An upright thruster has to hang from the plastic side plate of an underwater vehicle. The bracket between them lies flat on the plate. Look at the face that touches the plate; x to the right, z up, zero midway between the two lower screws.

- To the side plate: M5 at x ±8, z 0, with nuts, and M5 at x 0, z 50, which goes on into the deck's edge.
- The deck, z 44 to 56, has a notch for you, x ±17.5, 4.86 mm deep from the side plate's face, with corner radii of 2.5 mm.
- The thruster's foot: four M5 threads, 5 mm deep, at x −56.5 and −41.5, z 96 and 130. Its sole faces the plate; keep it within 6 mm of it.
- Above z 120 a float leaves only x −74 to −24 free.

Thrust is 40 N up or down. A hand may also press 100 N on the duct's far lip, 95.5 mm from the sole. Sea water; 200 a year.

A flat plate does the job, laser-cut from 4.76 mm 6061-T6 and anodised. It needs no bend, since foot and side plate are parallel.

The hand load decides the thickness. At 98 mm from the plate's middle, 100 N gives 9.8 N m. The weakest section is the 30 mm leg at the deck's screw, less its 5.5 mm hole: 24.5 × 4.76² / 6 = 92.5 mm³, so 106 MPa. The foot's 49 mm offset to the side adds 7 MPa, and the sum is under half of yield.

The leg passes the deck's notch with room for the notch's corner radii. Above the deck it slants across to a head 34 mm wide, which stays inside the float's gap. The four foot screws enter from the side plate's face, so their holes are countersunk to 11.2 mm and the heads lie flush. The bracket can then sit flat on the plastic. The outline's corners are rounded by 3 to 10 mm.

The model, in CadQuery:

```python
"""Left-hand heave bracket. The brief's zero lies at x -100, y 118 of the result; the brief's z is y here, and the face that touches the side plate is on top."""

import cadquery as cq

PLATE = 12
DECK_Z = 162
DECK_TOP = DECK_Z + PLATE
BRACKET_Y = 100
M5_CLEAR = 5.5
FOOT_SCREWS = (15, 34)  # across and along the thrust
BRACKET_T = 4.76
BRACKET_LEG = 30
BRACKET_HEAD = 34
BRACKET_Z, BRACKET_PITCH = 118, 16
FLOAT_ROOF = 238  # underside over the hull
WELL_Y = 149
HEAVE_Z = 257
DUCT_L = 52
SIGNS = (-1, 1)
SUNK_HEAD = 2.24  # ISO 10642, in thread diameters


def rounded(points, thickness):
    """A polygonal plate whose corners have the radii given with them."""
    plate = cq.Workplane("XY").polyline([p[:2] for p in points]).close().extrude(thickness)
    for x, y, radius in points:
        corner = cq.selectors.NearestToPointSelector((x, y, thickness / 2))
        plate = plate.edges("|Z").edges(corner).fillet(radius)
    return plate


BRACKET_SCREWS_Y = [BRACKET_Y + s * BRACKET_PITCH / 2 for s in SIGNS]
BRACKET_OUTLINE = [(BRACKET_Y - BRACKET_LEG / 2, BRACKET_Z - 8, 5), (BRACKET_Y + BRACKET_LEG / 2, BRACKET_Z - 8, 5), (BRACKET_Y + BRACKET_LEG / 2, DECK_TOP + 4, 6),
                   (WELL_Y + BRACKET_HEAD / 2, HEAVE_Z - DUCT_L - 3, 6), (WELL_Y + BRACKET_HEAD / 2, HEAVE_Z - 1, 3), (WELL_Y - BRACKET_HEAD / 2, HEAVE_Z - 1, 3),
                   (WELL_Y - BRACKET_HEAD / 2, FLOAT_ROOF - 6, 10), (BRACKET_Y - BRACKET_LEG / 2, DECK_TOP + 14, 10)]
BRACKET_HOLES = [*((y, BRACKET_Z) for y in BRACKET_SCREWS_Y), (BRACKET_Y, DECK_Z + PLATE / 2)]


def make_heave_bracket():
    """It lies on the side plate's inner face, passes through a notch of the deck, and carries a duct's foot. Drawn as (along, up), with its outer face on top."""
    return (
        rounded(BRACKET_OUTLINE, BRACKET_T)
        .faces(">Z").workplane(origin=(0, 0, 0))
        .pushPoints(BRACKET_HOLES)
        .hole(M5_CLEAR)
        .faces(">Z").workplane(origin=(WELL_Y, HEAVE_Z - DUCT_L / 2, 0))
        .rarray(*FOOT_SCREWS, 2, 2)
        .cskHole(M5_CLEAR, 5 * SUNK_HEAD, 90)
    )


result = make_heave_bracket().mirror("YZ")
```
